Where a toy's arm is screwed to its shoulder journal, the screw heads need something better to bear on than the arm's wall. That's this part: two per toy, 400,000 a year.

Zero is the flat inside face of the arm's wall, on the shoulder axis. The flat is free for 20 mm across. Two self-tapping screws, 2.3 × 12 mm with 4.4 mm heads, pass through at 5.3 mm either side of the axis. The journal's end lies 2.2 mm below the flat, and the screws need at least 7 mm of thread in it. The wall's own screw holes are 3.15 mm wide and run at a slant of 22° or more to the screws. Two 0.8 mm wires come through a 3.8 mm hole on the axis. A child forcing the arm with 0.45 N m can pull 42 N on one screw.

The slanted holes leave the 4.4 mm heads an uneven edge to sit on, about 7 mm² each. At 42 N that's some 6 N/mm², which the arm's ABS bears for a moment. But the edge is about 1 mm wide on one side and next to nothing on the other, so a head would tip, and under the lasting pull of a tightened screw it could slowly sink in and work loose. A plain disc under both heads spreads that pull.

It is 16 mm across, so it reaches just past both screw heads and still fits the 20 mm flat. Thickness is a trade between stiffness and thread: 12 − 2.2 for the wall leaves 9.8 mm, and a disc of 2.2 mm leaves 7.6 mm of thread in the journal, above the 7 mm needed.

The screw holes are 2.7 mm wide and square to the face, so they hold the screws straight where the wall's holes can't. A 3.2 mm hole in the middle passes both wires.

I mould it in acetal, which is tough under a screw head. Both faces are flat and the rim has 1° of draft, so a simple mould does, with the gate on the rim. Either face would clamp, and any turn by half a circle fits.

CAD program (FreeCAD, mm):

```python
"""Clamp plate. Spreads the pull of the journal's screws over the arm's seat."""

import math
import FreeCAD as App
import Part
from FreeCAD import Vector

CLEAR_D = 2.7
LEVER_SCREW_R = 5.3
CLAMP_D, CLAMP_T = 16, 2.2


def tan(degrees):
    return math.tan(math.radians(degrees))


def post(at, d, z0, z1, draft=0.65):
    """A round post or hole, d across at z0, that widens by the draft on its way to z1."""
    base = Vector(*at, z0)
    axis = Vector(0, 0, z1 - z0)
    length = abs(z1 - z0)
    if draft:
        return Part.makeCone(d / 2, d / 2 + length * tan(draft), length, base, axis)
    return Part.makeCylinder(d / 2, length, base, axis)


def holes(places, d, z0=12, z1=45):
    return [post(at, d, z0, z1, 0) for at in places]


part = post((0, 0), CLAMP_D, 0, CLAMP_T, -1)
part = part.cut(holes([(LEVER_SCREW_R, 0), (-LEVER_SCREW_R, 0)], CLEAR_D, 0, CLAMP_T) + holes([(0, 0)], 3.2, 0, CLAMP_T))

result = part
Part.show(result)
```
